We need the base for a small plant lamp. A pot with a foot up to 70 mm across and about 0.5 kg stands on it as ballast, and the lamp's pole rises beside the pot.

The pole's round socket has a 10.5 mm foot that stands on the base. An ISO 10642 M3 × 16 screw comes up from below, its head 6.7 mm across, and nothing may stand proud underneath. The screw passes 5.5 mm of socket and then needs at least 6 mm of thread. The light's centre hangs 51 mm in front of the pole's axis and should be near the middle of the pot.

A 48 N upward pull on the pole reaches the base through this screw. Water will drip on it. It must fit a carton 120 mm square inside and weigh no more than 230 g. We build 50,000 a year.

The pot and the socket share the top, so the pole goes to the rear. Its hole is centred 8.5 mm from the edge; the socket's foot then leaves 81 mm in front for the 70 mm pot. A 95 mm square gives this and fits the carton.

Steel DC01, 2.5 mm thick, weighs 177 g and adds ballast within the limit. The countersink is 6.9 mm across and 1.75 mm deep, so the screw's head lies 0.1 mm below the surface and 0.75 mm of straight 3.4 mm hole remains above it. At 48 N the shear there is 48 / (π × 3.4 × 0.75) = 6 MPa. Sheet of 2 mm would leave only 0.25 mm.

At this volume a die pierces and blanks the plate with 1.5 mm corners, and a jig guides the countersink. Zinc under powder coat resists the water. The screw's seats are masked, so that the joint clamps on metal.

The model, in FreeCAD:

```python
"""Base plate."""

import FreeCAD as App
import Part
from FreeCAD import Vector

PLATE, PLATE_R = 95, 1.5
PLATE_T = 2.5
POLE_Y = PLATE / 2 - 8.5
M3_CLEAR = 3.4
COUNTERSINK_D = 6.9

plate = Part.makeBox(PLATE, PLATE, PLATE_T, Vector(-PLATE / 2, -PLATE / 2, 0))
corners = [e for e in plate.Edges if e.BoundBox.ZLength > PLATE_T / 2]
plate = plate.makeFillet(PLATE_R, corners)

# 90 degree countersink, open at the underside
pole = Vector(0, POLE_Y, 0)
hole = Part.makeCylinder(M3_CLEAR / 2, PLATE_T + 2, pole - Vector(0, 0, 1))
countersink = Part.makeCone(COUNTERSINK_D / 2, 0, COUNTERSINK_D / 2, pole)

result = plate.cut(hole).cut(countersink)
Part.show(result)
```
